- In each pole of a 10 kV switch, current passes from the blade's hinge to the lower fuse clip. This part joins them and holds both on one insulator.
- Datum: the M12 insert in the insulator's flat head, y backward, z up.
- Hinge and clip must seat in one plane at y = -10.
- The hinge is a thin contact strip held by the M12 bolt. Its pivot cheeks spread over x = -14 to 14, z = -60 to -30. Its earthing jaw spreads over x = 10.5 to 37.5, z = 20 to 50. Both need backing.
- The fuse clip is 30 mm high, centred at x = 0, z = 92.5, with one M8 screw that can be reached only from the front.
- Current 36.4 A, and 12.5 kA in a fault. The fuse weighs 1.7 kg and is pulled out forward.
- Neighbouring poles are 240 mm away; keep 130 mm of air between them.
- Dry air. 360 a year.

Current asks for little here. Even beside the bolt hole the bar has (60 - 13.5) x 10 = 465 mm², or 0.08 A/mm² at 36.4 A. What sets the size is the thin hinge strip, which would bend under the blades if it hung free.

Standard 60 x 10 mm copper bar backs all of it when it is set off centre, from x = -20 to 40. The left edge covers the pivot cheeks and the right edge the earthing jaw. Sawn to 167.5 mm, the bar runs from the lower edge of those cheeks to the upper edge of the fuse clip. Between neighbouring bars 180 mm of air remain.

The 10 mm thickness brings hinge and clip into their common plane. It also gives the clip's M8 screw a full thread in the bar, so no nut has to be held behind it. A 13.5 mm hole passes the M12 bolt into the insulator. Saw, drill and an M8 tap are all it needs.

The part in build123d (millimetres):

```python
"""Hinge bar. Backs the hinge and carries the lower fuse clip; z is 0 at its insulator."""

from build123d import *

CHEEK_W = 30
CLEARANCE = {6: 6.6, 8: 9, 10: 11, 12: 13.5, 16: 17.5}  # screw holes, ISO 273 medium
BAR_W = 60
BAR_HOLE = CLEARANCE[12]
HV_BAR_W, HV_FOOT = 40, 10
HINGE_POST_Z = 1145
HV_PIVOT = (727, 1100)
FUSE_Z = 1400
FUSE_BODY = 292
FUSE_CAP_L = 33
CLIP_ZS = (FUSE_Z - (FUSE_BODY + FUSE_CAP_L) / 2, FUSE_Z + (FUSE_BODY + FUSE_CAP_L) / 2)
CUT = Mode.SUBTRACT
PLANES = {"x": Plane.YZ, "y": Plane.XZ, "z": Plane.XY}


def outline(*points, radius=0):
    with BuildSketch() as sketch:
        Polygon(*points, align=None)
        if radius:
            fillet(sketch.vertices(), radius)
    return sketch.sketch


def rectangle(u0, u1, v0, v1, radius=0):
    return outline((u0, v0), (u1, v0), (u1, v1), (u0, v1), radius=radius)


def circles(d, *centres):
    with BuildSketch() as sketch:
        with Locations(*centres or [(0, 0)]):
            Circle(d / 2)
    return sketch.sketch


def prism(sketch, axis, start, end, mode=Mode.ADD):
    """Extrudes a sketch along x (drawn in y, z), y (in x, z) or z (in x, y)."""
    way = Vector(*(float(axis == name) for name in "xyz"))
    extrude(Pos(way * start) * (PLANES[axis] * sketch), end - start, dir=way, mode=mode)


def block(x0, x1, y0, y1, z0, z1, mode=Mode.ADD):
    prism(rectangle(x0, x1, y0, y1), "z", z0, z1, mode)


def drill(axis, d, centres=((0, 0),), start=-5000, end=5000):
    prism(circles(d, *centres), axis, start, end, CUT)


clip = CLIP_ZS[0] - HINGE_POST_Z
with BuildPart() as part:
    block(-HV_BAR_W / 2, BAR_W - HV_BAR_W / 2, -HV_FOOT, 0, HV_PIVOT[1] - HINGE_POST_Z - CHEEK_W / 2, clip + CHEEK_W / 2)
    drill("y", BAR_HOLE)
    drill("y", 8, [(0, clip)])

result = part.part
```
